This part joins a tilting camera pod to the bearings and gear that drive it. Datum: the gear's seat, with depth counted into the pod.

- Bearings: two, 70 x 90 x 10 mm, from 2 to 22 mm deep; this part holds their outer rings. The gear's 90 mm spigot enters from the datum side and clamps them.
- The axle's end, 75 mm across, turns freely just behind them.
- Pod: a ring with a 124 mm bore, from 10 to 20 mm deep. The hub goes in from inside the pod, with the 122.5 mm gear already on.
- A rubber isolator's M5 stud, 6 mm long, enters the inner face 55 mm from the axis.
- An 8 mm stop pin, 69 mm from the axis and 132.5 degrees from the isolator (anticlockwise, seen from the gear), is held here and takes about 3 kN at the end stops. It reaches out past the gear's seat through an 8.1 mm hole in the pod's ring, which backs it.
- Loads: 119 N m, 640 N radial, 1.3 kN axial.
- Quantity: 30 a year.

Since the gear goes through the pod's ring first, the flange has to sit at the inner end: 152 mm across and 6 thick, against the ring's inner face. A 123.9 mm pilot centres it. Six M5 screws on a 138 mm circle share 119 N m as 290 N each.

The hub is turned from 7075 tube. Bearing bore and shoulder are cut in one chucking, so they are true to each other. The rings slip in with 0.03 mm of play and are held endwise, against a shoulder 2.5 mm high whose 85 mm bore clears the axle by 5 mm all round.

Round the bearings the wall is 9 mm. It takes six M4 threads for the gear, with 2.5 mm of metal on each side. The stop pin's hole is 0.03 mm tight, and the isolator's thread is blind, in the thick part behind the pilot.

The part in build123d (millimetres):

```python
"""Tilt hub. Z points out of the pod, toward the gear, whose seat (the datum) is at z = -12."""

import math
from typing import NamedTuple
from build123d import *

HUB_PILOT = 0.05
PIN_PRESS = 0.03
RING_PLAY = 0.015
PITCH = {3: 0.5, 4: 0.7, 5: 0.8, 8: 1.25}
CLEAR = {3: 3.4, 4: 4.5, 5: 5.5, 8: 9}
STRAP_BOLTS = 86.5
MODULE = 1.25
PINION_TEETH = 18
FLOOR = 6
GEAR_BOTTOM = -12
BEARING_TOP = -14
SHOULDER = 2.5
LAND = 2.5
AXLE_WALL, HUB_WALL = 10, 9
DOWEL_D = 6
STOP_PIN_D = 8


class JointSize(NamedTuple):
    bore: float  # the bearings' inside, outside and width, and the space between them
    outer: float
    width: float
    gap: float
    teeth: int
    spread: float  # of each motor from +y
    clock: float  # of each motor's flange from the radius
    screws: int
    seat: float  # where the hub's flange bears on its link
    bolts: float  # radius of that flange's screws
    pin: tuple  # radius and angle of the pin that clocks it
    pin_d: float
    board: tuple  # x, y and turn of the drive board
    floor: float = FLOOR  # in a thicker one, motors and readhead stand in pockets

    @property
    def bearing_bottom(self):
        return BEARING_TOP - 2 * self.width - self.gap

    @property
    def hub_end(self):
        return self.bearing_bottom - SHOULDER - 1.5

    @property
    def axle_bolts(self):
        return (self.bore - AXLE_WALL) / 2

    @property
    def hub_r(self):
        return self.outer / 2 + HUB_WALL

    @property
    def gear_bolts(self):
        return (self.outer + HUB_WALL) / 2

    @property
    def track(self):
        return MODULE * self.teeth / 2 - 4

    @property
    def centres(self):
        return MODULE * (self.teeth + PINION_TEETH) / 2

    @property
    def motor_angles(self):
        return 90 - self.spread, 90 + self.spread


PAN = JointSize(150, 166, 8, 0, 156, 60, 55, 8, -26, 98.5, (98.5, 270), DOWEL_D, (0, -62, 0))
ROLL = JointSize(100, 125, 13, 4, 120, 25, 90, 8, -24, 79, (81.5, 270), STOP_PIN_D, (-66, 9, -90), 12)
TILT = JointSize(70, 90, 10, 0, 96, 25, 70, 6, -32, 69, (69, 222.5), STOP_PIN_D, (0, -62, 0))
HUB_FLANGE = {PAN: (105, 6), ROLL: (89, 5), TILT: (76, 6)}  # radius, thickness
TILT_PILOT_R, INSERT = 62, 10
SIDE_X = 55
FLIP = Rot(180, 0, 0)


def ring(radius, angles, z=0, turn=Location()):
    """Places on a circle about Z; a number for angles spaces so many evenly, half a step from +X."""
    if isinstance(angles, int):
        angles = [(k + 0.5) * 360 / angles for k in range(angles)]
    return [Rot(0, 0, a) * Pos(radius, 0, z) * turn for a in angles]


def corners(points):
    """The outline through points (r, z) or (r, z, chamfer)."""
    out = []
    for k, (r, z, *chamfer_size) in enumerate(points):
        for other in (points[k - 1], points[(k + 1) % len(points)]) if chamfer_size else ():
            part = chamfer_size[0] / math.dist((r, z), other[:2])
            out.append((r + (other[0] - r) * part, z + (other[1] - z) * part))
        out += [] if chamfer_size else [(r, z)]
    return out


def half_section(points):
    """The face that a turned piece is revolved from."""
    return Face(Wire.make_polygon([(r, 0, z) for r, z in corners(points)]))


class Drilled(BasePartObject):
    """A hole that goes down from its place, through steps (diameter, depth)."""

    def __init__(self, *steps, above=0):
        points, top = [(0, above)], above
        for d, depth in steps:
            points, top = points + [(d / 2, top), (d / 2, -depth)], -depth
        super().__init__(Solid.revolve(half_section(points + [(0, top)]), 360, Axis.Z), mode=Mode.SUBTRACT)


class Tapped(Drilled):
    """A blind thread, with its tap drill three pitches deeper."""

    def __init__(self, d, depth):
        super().__init__((d, depth), (d - PITCH[d], depth + 3 * PITCH[d]))


def hub_profile(j, end_float=0):
    r, (flange, thick), shoulder = j.outer / 2, HUB_FLANGE[j], j.bearing_bottom - end_float
    inside = [(r + RING_PLAY, GEAR_BOTTOM, 0.5), (r + RING_PLAY, shoulder), (r - LAND, shoulder), (r - LAND, j.hub_end, 0.5)]
    if j is TILT:  # goes in from inside the pod, gear first
        pilot = TILT_PILOT_R - HUB_PILOT
        outside = [(flange, j.hub_end, 0.5), (flange, j.seat, 0.5), (pilot, j.seat), (pilot, j.seat + INSERT, 1), (j.hub_r, j.seat + INSERT)]
    else:
        pilot = j.hub_r - HUB_PILOT
        outside = [(pilot, j.hub_end, 1), (pilot, j.seat), (flange, j.seat, 0.5), (flange, j.seat + thick, 0.5), (j.hub_r, j.seat + thick)]
    return inside + outside + [(j.hub_r, GEAR_BOTTOM, 0.5)]


def flange_angles(j):
    """The flange's screws stand evenly, with the pin midway between two."""
    return [j.pin[1] + (k + 0.5) * 360 / j.screws for k in range(j.screws)]


j = TILT
end_float = 0

thick = HUB_FLANGE[j][1]
top = j.seat if j is TILT else j.seat + thick
with BuildPart() as piece:
    revolve(half_section(hub_profile(j, end_float)), Axis.Z)
    with Locations(*ring(j.gear_bolts, 6, GEAR_BOTTOM)):
        Tapped(4, 8)
    with Locations(*ring(j.bolts, flange_angles(j), top)):
        Drilled((CLEAR[5], thick))
    with Locations(*ring(j.pin[0], j.pin[1:], top)):
        Drilled((j.pin_d - PIN_PRESS, thick))
    if j is PAN:
        with Locations(*ring(STRAP_BOLTS, (0, 180), j.hub_end, FLIP)):
            Tapped(3, 8)
    if j is TILT:
        with Locations(Pos(0, SIDE_X, j.hub_end) * FLIP):
            Tapped(5, 7.5)

result = piece.part
```
